A folding support leg on a demolition robot is a hollow beam with its cylinder inside; this is its left side. An opposite-handed one and a 10 mm belly plate close it, and a 12 mm doubler welded inside each side stiffens it about the pivot against side loads at the foot. From the pivot pin, the toe pin is 771 mm out and 195 down, the foot plate's top is 285 down and the leg ends 860 out. Bosses of 92 mm diameter sit at both pins, 80 to 130 mm from the leg's middle at the pivot and 28 to 78 at the toe. Two 25 mm cover studs pass through at 110 out, 213 up, and 143 out, 194 up. The cylinder, 116 mm in diameter, pushes the toe with 188 kN at relief pressure, the foot then bears 47 kN, and rubble falls from above. 160 a year.

The cylinder needs room at the pivot and little at the toe, so the side leans inward: its outer face is 112 mm from the middle at the pivot and 74 mm at the end. That passes through both sets of bosses.

I fold side and half the roof from one piece of 10 mm S355. The roof falls from a central ridge, so rubble slides off, and the two halves need only one seam along the top. Foot and toe pin lie nearly above each other, so the leg is pulled with 172 kN between pivot and toe, shared by two sides. That pull runs close to their lower edge and bends them: where the belly plate begins, 255 mm out, sides and roof alone reach about 105 MPa at that edge, only 25 of it from tension. S355 yields at 355.

The bosses stand square to the leg's middle while the sheet leans 2.5 degrees. Their holes are therefore 92.7 mm, not 92.3, or the bosses would jam on the edges. About 30 mm of plate surrounds the hole at the pivot. The blank is laser-cut with its holes, then bent once on the brake.

The part in build123d (millimetres):

```python
"""Leg left.

x runs out along the leg, y up from the floor and z across from the leg's middle.
The pivot pin is at x = 345, y = 320, and this side lies at -z.
"""

import math
from build123d import *

Y = Vector(0, 1, 0)
Z = Vector(0, 0, 1)


def along(origin, angle, u, n=0):
    """The point u along a line that leaves origin at that angle, and n to its right."""
    cos, sin = math.cos(math.radians(angle)), math.sin(math.radians(angle))
    return origin[0] + u * cos + n * sin, origin[1] + u * sin - n * cos


def bearing(a, b):
    return math.degrees(math.atan2(b[1] - a[1], b[0] - a[0]))


FIT_UP = 0.3  # play of a piece that is welded into another
BOSS_D = 92
LEG_PIVOT = (345, 320)
LEG_TOE_PIN = (1116, 125)
LEG_HALF, TOE_HALF, LEG_T, LEG_BEND, RIDGE, ROOF_SLOPE, ROOF_FALL = 112, 74, 10, 18, (480, 623), -30.3, 0.22
TOE = 1205
LEG_TAPER = (LEG_HALF - TOE_HALF) / (TOE - LEG_PIVOT[0])
PAD_T = 15
FOOT_T = 20
KNEE_SCREWS = (24, 62)
KNEE_SCREW_DROP = 90
KNEE_STUD_D = 25


def lobe(centre, radius):
    """A round end about a pin, in an outline that runs anticlockwise."""
    return *centre, 0, radius


def path(points, closed=True):
    """Lines through points (x, y), with rounded corners (x, y, r) and lobes."""
    spots = [(Vector(*p[:2]), *(*p, 0, 0)[2:4]) for p in points]
    runs = []
    for (a, _, ra), (b, _, rb) in zip(spots, spots[1:] + spots[:closed]):
        heading = math.radians(bearing(tuple(a), tuple(b))) - math.asin((rb - ra) / (b - a).length)
        way, right = Vector(math.cos(heading), math.sin(heading)), Vector(math.sin(heading), -math.cos(heading))
        runs.append([a + right * ra, b + right * rb, way])
    corners = list(zip(runs, runs[1:] + runs[:closed], spots[1:] + spots[:closed]))
    for before, after, (_, r, _) in corners:
        back = r * math.tan(math.radians(before[2].get_angle(after[2])) / 2)
        before[1], after[0] = before[1] - before[2] * back, after[0] + after[2] * back
    arcs = [Edge.make_tangent_arc(before[1], before[2], after[0]) for before, after, (_, r, big) in corners if r or big]
    return Wire([Edge.make_line(a, b) for a, b, _ in runs] + arcs)


def turns(points):
    """1 at each corner of a line that turns left, -1 where it turns right."""
    return [1 if (b[0] - a[0]) * (c[1] - b[1]) > (b[1] - a[1]) * (c[0] - b[0]) else -1 for a, b, c in zip(points, points[1:], points[2:])]


def skin(points, t, r):
    """The right-hand face of a folded sheet: it is the outer one at a left turn."""
    return [points[0], *((*p, r + t * (way > 0)) for p, way in zip(points[1:], turns(points))), points[-1]]


def trimmed_sheet(plane, points, t, r, length, view, shape, start=-2000):
    """A folded sheet whose face is trimmed to shape as seen on the plane view, and thickened so that its edges stay square."""
    edges = (plane.location * path(skin(points, t, r), False)).edges()
    cutter = Solid.extrude(view.offset(start).location * Face(path(shape)), view.z_dir * 4000)
    sheet = Shell([face for edge in edges for face in (Face.extrude(edge, plane.z_dir * length) & cutter).faces()])
    (x0, y0), (x1, y1) = points[:2]
    left = (plane.x_dir * (y0 - y1) + plane.y_dir * (x1 - x0)).normalized()
    facing = max((face.normal_at().dot(left) for face in sheet.faces()), key=abs)
    add(Solid.thicken(sheet, math.copysign(t, facing)))


def studs(d, starts, way, mode=Mode.ADD):
    add([Solid.make_cylinder(d / 2, Vector(way).length, Plane(Vector(start), z_dir=way)) for start in starts], mode=mode)


def bore(d, starts, way):
    studs(d, starts, way, Mode.SUBTRACT)


def on_roof(out, drop):
    return along(RIDGE, ROOF_SLOPE, out, drop)


def leg_half(out):
    return LEG_HALF - LEG_TAPER * (out - LEG_PIVOT[0])


def roof_point(out, across):
    slope = math.radians(ROOF_SLOPE)
    return Vector(out, RIDGE[1] + (out - RIDGE[0]) * math.tan(slope) - across * ROOF_FALL / math.cos(slope), across)


KNEE_STUDS = [on_roof(out, KNEE_SCREW_DROP) for out in KNEE_SCREWS]


def make_leg_right():
    """One side of a leg with its half of the ridged roof; the leg narrows towards its toe."""
    eaves = roof_point(100, leg_half(100))
    way = (roof_point(TOE, TOE_HALF) - eaves).normalized()
    section = Plane(eaves, x_dir=way * way.Z - Z, z_dir=way)
    points = [tuple(section.to_local_coords(point))[:2] for point in (roof_point(100, -20), eaves, eaves - 600 * Y)]
    side = [lobe(LEG_PIVOT, 76), (540, 268, 250), (1015, 65, 30), (1040, PAD_T + FOOT_T), (TOE, PAD_T + FOOT_T), (TOE, 300), on_roof(0, -50), (*on_roof(0, 60), 20)]
    square = Vector(LEG_TAPER, 0, 1).normalized()
    with BuildPart() as part:
        trimmed_sheet(section, points, LEG_T, LEG_BEND, 1600, Plane.XY, side, LEG_T * math.sin(math.atan(ROOF_FALL)))
        for d, centres in ((BOSS_D, (LEG_PIVOT, LEG_TOE_PIN)), (KNEE_STUD_D, KNEE_STUDS)):
            bore(d + FIT_UP + LEG_T * LEG_TAPER, [Vector(*centre, leg_half(centre[0]) - LEG_T / 2) - square * LEG_T for centre in centres], square * 2 * LEG_T)
    return part.part


result = mirror(make_leg_right(), Plane.XY)
```
